The sharpener's two pressure knobs are open at the top, where the threaded post shows and water would get in. Each needs a cover; with two knobs a machine that makes 40 a year.

The knob is 18 mm across. Its top has a round recess, 13.7 mm in diameter and 1 mm deep, concentric with the post. Measured from the recess's floor, the M6 post's end rises to 2.5 mm when the knob is screwed right down, and it must not touch the cover.

Fingers turn the knob by its sides and brush over the top, so there should be no sharp edge. The cover is put on last and never comes off in use. Nothing limits it above.

A low dome closes the recess and gives the fingers nothing to catch on. It is 13.5 mm across, which leaves 0.1 mm all round for glue, and 4.5 mm high, of which 3.5 mm shows. The lowest 1.5 mm is a straight rim, so the recess holds it square before the curve begins.

The post decides the inside. A hollow 7 mm wide and 3 mm deep clears its end by 0.5 mm at the knob's lowest setting. That leaves a roof of 1.5 mm at the middle and about 1.1 mm at the hollow's edge.

It is printed in PETG on its flat side, with 0.1 mm layers, as coarser ones would show as steps on so flat a dome. The hollow's roof is short enough to bridge.

The part in FreeCAD (millimetres):

```python
"""Knob cap."""

import math

import FreeCAD as App
import Part
from FreeCAD import Vector

DOME = (13.5, 1.5, 4.5, 1)  # diameter, rim, height, how deep it sits
DOME_ROOM = (7, 3)  # for the post's end

d, rim, high, _ = DOME
outline = Part.makePolygon([
    Vector(0, 0, high),
    Vector(0, 0, 0),
    Vector(d / 2, 0, 0),
    Vector(d / 2, 0, rim),
])
ellipse = Part.Ellipse(Vector(d / 2, 0, rim), Vector(0, 0, high), Vector(0, 0, rim))
arc = ellipse.toShape(0, math.pi / 2)
profile = Part.Face(Part.Wire(outline.Edges + [arc]))
cap = profile.revolve(Vector(0, 0, 0), Vector(0, 0, 1), 360)

room_d, room_depth = DOME_ROOM
cap = cap.cut(Part.makeCylinder(room_d / 2, room_depth))

result = cap
Part.show(result)
```
